A coil former for a power choke slides over a limb 40 mm wide and 51 mm deep, tie bars included, and fills 105 mm between the lower yoke and a board that presses it down. It takes 28 turns in two layers, each turn being two 6.3 x 1.6 mm copper strips laid flat on each other, insulates them from the earthed limb at 2.5 kV, and lets cooling air rise at front and back; both ends leave upwards at the rear, 16 mm to each side of the limb's centre and 36 mm behind it, as leads 7 mm thick. Neighbouring formers stand at 80 mm pitch, three in a row on yokes that end flush with the outer limbs, frame uprights end 5 mm below the former, the coil runs near 105 °C, flame-retardant material is required, and 6,000 are used a year.

The shape combines tube, flanges and air ducts, and 6,000 a year justifies a mould. Glass-filled PA6 V0 gives stiffness when hot, insulation and flame resistance.

The tube wall is 2.8 mm at mid-height and, as the bore widens, 2.3 mm at the ends and 1.8 mm in the corners there. The 4.8 mm corners stretch the strip 14%. Ribs up to 6 mm high on the front and back hold the turns off the wall as ducts. The 99.5 mm between flanges takes 14 strip widths a layer. Flanges 77 mm wide leave 3 mm to the next former, and split into ears so that the leads pass between them.

The bore is 41 x 52 mm at mid-height and widens by 0.5° to both ends, for a slide from each end. Four ribs in it bear on the limb. Four pips 0.9 mm high crush under the board and take up the height tolerance; on an outer former only the inner two have the yoke behind the board. On the 104.5 mm body, pips of 0.5 mm would make just 105 mm and only touch the board, and a former moulded short would lie loose. The 0.9 mm gives 0.4 mm of crush against a moulding tolerance of about ±0.3 mm, so at least 0.1 mm is left. Ribs 4 mm high stiffen the flanges and stop 1 mm short of the frame.

The part in CadQuery (millimetres):

```python
"""Bobbin. The origin is on the limb's centre line, 52.25 mm above the lower yoke; the board is at the top."""

from math import radians, tan
import cadquery as cq

LIMB = 40
YOKE = 38
STACK = 45
LIMB_H, BLOCK_H = 53.5, 50
GAP = 1.5
CORE_Z = 2  # clear of the mounting plate
WINDOW_Z = CORE_Z + YOKE
GAP_Z = WINDOW_Z + LIMB_H
LIMB_TOP = GAP_Z + GAP + BLOCK_H
TIE_T = 3
SEAT_Y = STACK / 2 + TIE_T
DRAFT = 0.5
SLOPE = tan(radians(DRAFT))
BORE_PLAY, BORE_R, TUBE_WALL, TUBE_R = 1, 0.6, 2.8, 4.8  # at the waist
BORE_X, BORE_Y = LIMB + BORE_PLAY, 2 * SEAT_Y + BORE_PLAY
TUBE_X, TUBE_Y = BORE_X + 2 * TUBE_WALL, BORE_Y + 2 * TUBE_WALL
PIP, PIP_X = (1, 0.5, 0.9), 23  # radii and height
PIP_ROOM = 0.5  # from the flange to the board: less than the pips' height, so that they crush
BOBBIN_H = LIMB_TOP - WINDOW_Z - PIP_ROOM  # held between the lower yoke and the board
FLANGE_X, FLANGE_Y, FLANGE_T, ROOT_R = 77, 92, 2.5, 1
EAR_ROOT_X, EAR_TIP_X, EAR_R, EAR_INNER_R = 18, 23, 8, 4
EAR_HOLES = [(4, (31.5, 39.5)), (2.5, (34, 32))]
RIB_L, RIB_T, RIB_H, RIB_R = 68, 1.6, 4, 3.5
GUSSET_X, GUSSET_L, GUSSET_H = 27, 12, 3
DUCT = 6  # the turns arch over ribs on the tube's front and back, and air rises between these
DUCT_RIBS, DUCT_RIB_T, DUCT_RIB_L = [(0, DUCT), (10, 4.3)], 1.8, 86  # place and height
GRIP_Y, GRIP_W = 12, 2.4  # ribs in the bore
COIL_H = BOBBIN_H - 2 * FLANGE_T  # the turns run from flange to flange


def tube_outline():
    """Crowned at the sides for draft."""
    x, y = TUBE_X / 2, TUBE_Y / 2
    points = [(x, -y), (x + y * SLOPE, 0), (x, y), (-x, y), (-x - y * SLOPE, 0), (-x, -y), (x, -y)]
    return cq.Sketch().polygon(points).vertices("<Y or >Y").fillet(TUBE_R)


top, x, y = BOBBIN_H / 2, FLANGE_X / 2, FLANGE_Y / 2
rib_y = (TUBE_Y - RIB_T) / 2

# A quarter of a flange: one ear, drafted toward its tip
bobbin = (
    cq.Workplane("XY", origin=(0, 0, top))
    .polyline([(x, 0), (x - y * SLOPE, y), (EAR_TIP_X, y), (EAR_ROOT_X, BORE_Y / 2), (EAR_ROOT_X, 0)])
    .close()
    .extrude(-FLANGE_T)
    .edges("|Z").edges(">Y").edges(">X").fillet(EAR_R)
    .edges("|Z").edges(">Y").edges("<X").fillet(EAR_INNER_R)
)
for d, place in EAR_HOLES:
    bobbin = bobbin.cut(
        cq.Workplane("XY", origin=(0, 0, top)).moveTo(*place).circle(d / 2).extrude(-FLANGE_T)
    )
bobbin = bobbin.cut(
    cq.Workplane("YZ")
    .polyline([(0, 0), (FLANGE_Y, 0), (FLANGE_Y, COIL_H / 2 + FLANGE_Y * SLOPE), (0, COIL_H / 2)])
    .close()
    .extrude(FLANGE_X)
)

# Gusset behind the ear
gusset = (
    cq.Workplane("YZ", origin=(GUSSET_X, 0, 0))
    .polyline([(rib_y, top), (rib_y + GUSSET_L, top), (rib_y, top + GUSSET_H)])
    .close()
    .extrude(RIB_T / 2, both=True)
)
bobbin = bobbin.union(gusset).mirror("XZ", union=True).mirror("YZ", union=True)

# Tube, rounded into the flange
bobbin = bobbin.union(cq.Workplane("XY").placeSketch(tube_outline()).extrude(top))
bobbin = (
    bobbin.edges()
    .filter(lambda e: COIL_H / 2 <= e.Center().z <= COIL_H / 2 + (TUBE_Y + 1) / 2 * SLOPE)
    .filter(lambda e: abs(e.Center().x) < (TUBE_X + 1) / 2)
    .fillet(ROOT_R)
)

# Ribs along the yoke's faces
ribs = (
    cq.Workplane("XY", origin=(0, 0, top))
    .rarray(1, 2 * rib_y, 1, 2)
    .rect(RIB_L, RIB_T)
    .extrude(RIB_H, taper=2 * DRAFT)
)
bobbin = bobbin.union(ribs).edges("|Y").edges(">Z").fillet(RIB_R)

# Bore, widening from the waist
waist = cq.Sketch().rect(BORE_X, BORE_Y).vertices().fillet(BORE_R)
mouth = (
    cq.Sketch()
    .rect(BORE_X + 2 * top * SLOPE, BORE_Y + 2 * top * SLOPE)
    .vertices()
    .fillet(BORE_R + top * SLOPE)
)
bobbin = bobbin.cut(
    cq.Workplane("XY").placeSketch(waist, mouth.moved(cq.Location(cq.Vector(0, 0, top)))).loft()
)

# Ribs that wedge the bore onto the limb's sides
grips = (
    cq.Workplane("XY")
    .rarray(LIMB + GRIP_W, 2 * GRIP_Y, 2, 2)
    .rect(GRIP_W, GRIP_W)
    .extrude(top, taper=DRAFT)
)
bobbin = bobbin.union(grips).mirror("XY", union=True)

# Pips that crush under the board, so that it holds the bobbin down while the limbs set the gap
pip = cq.Solid.makeCone(*PIP)
pips = (
    cq.Workplane("XY", origin=(0, 0, top))
    .rarray(2 * PIP_X, 2 * GRIP_Y, 2, 2)
    .eachpoint(lambda loc: pip.moved(loc), True)
)
bobbin = bobbin.union(pips)

# Ribs that hold the ducts open
for place, height in DUCT_RIBS:
    duct_ribs = (
        cq.Workplane("XZ", origin=(0, -TUBE_Y / 2, 0))
        .pushPoints([(across, 0) for across in {place, -place}])
        .rect(DUCT_RIB_T, DUCT_RIB_L)
        .extrude(height, taper=2 * DRAFT)
    )
    bobbin = bobbin.union(duct_ribs).union(duct_ribs.mirror("XZ"))

result = bobbin
```
